At a robot arm's elbow the forearm turns through 120 degrees on this pin, which stays still in the lower arm. Measured from the middle of the joint, a boss bored to 30 mm reaches 55.4 mm each way and has an M8 thread through its wall at the middle; the forearm's two bronze bushes, 29.95 mm once pressed in, run from 56.5 to 68 mm. One end also carries a magnet holder (6 mm stem 8 mm long, 10 mm head 6 mm high) whose top must be 1 mm short of a sensor face at 68 mm, with 4 mm of air round its head; the joint's peak load is 16 kN, shared by both bushes, and 30 pins are needed a year.

Each bush passes 8 kN to the pin about 6.4 mm outside the boss. That is 51 Nm, or some 20 MPa in a 30 mm pin, so bending is mild. The bushes see about 27 MPa over their 10 mm of contact, which bronze takes at this slow speed. I turn the pin from quenched and tempered 42CrMo4 for a hard, smooth journal, and plate it with zinc.

It is 29.91 mm in diameter, which leaves 0.04 mm of running clearance in the bushes. At 134 mm long it ends 1 mm short of the sensor's face.

A flat 12 mm long and 2 mm deep at the middle takes an M8 set screw. It stops the pin from turning or creeping, and keeps the screw's burr off the bore.

One end has an 18 mm recess, 6 mm deep, with a 6.1 mm hole for the magnet holder. A 6 mm wall is left under the bush.

CAD program (FreeCAD, mm):

```python
"""Elbow pin."""

import FreeCAD as App
import Part
from FreeCAD import Vector

LEAD_IN = 0.5
RUNNING = 0.09  # comes off a shaft that runs in a bush
MAGNET_GAP = 1
HOLDER_STEM, HOLDER_HEAD, HOLDER_ROOM = (6, 8), (10, 6), 18
ELBOW_D = 30
CRADLE_Y = 68


def holder_seat(at, sunk):
    """The seat of an encoder's magnet holder in a shaft's end."""
    room = Part.makeCylinder(HOLDER_ROOM / 2, sunk, at)
    stem = Part.makeCylinder((HOLDER_STEM[0] + 0.1) / 2, sunk + HOLDER_STEM[1] + 1, at)
    return room.fuse(stem)


end = CRADLE_Y - MAGNET_GAP
pin = Part.makeCylinder((ELBOW_D - RUNNING) / 2, 2 * end, Vector(0, 0, -end))
pin = pin.makeChamfer(LEAD_IN, [e for e in pin.Edges if isinstance(e.Curve, Part.Circle)])

flat = Part.makeBox(ELBOW_D, ELBOW_D / 2 + 2, 12, Vector(-ELBOW_D / 2, ELBOW_D / 2 - 2, -6))
pin = pin.cut(flat)  # flat for the set screw
pin = pin.cut(holder_seat(Vector(0, 0, -end), HOLDER_HEAD[1]))

result = pin.removeSplitter()
Part.show(result)
```
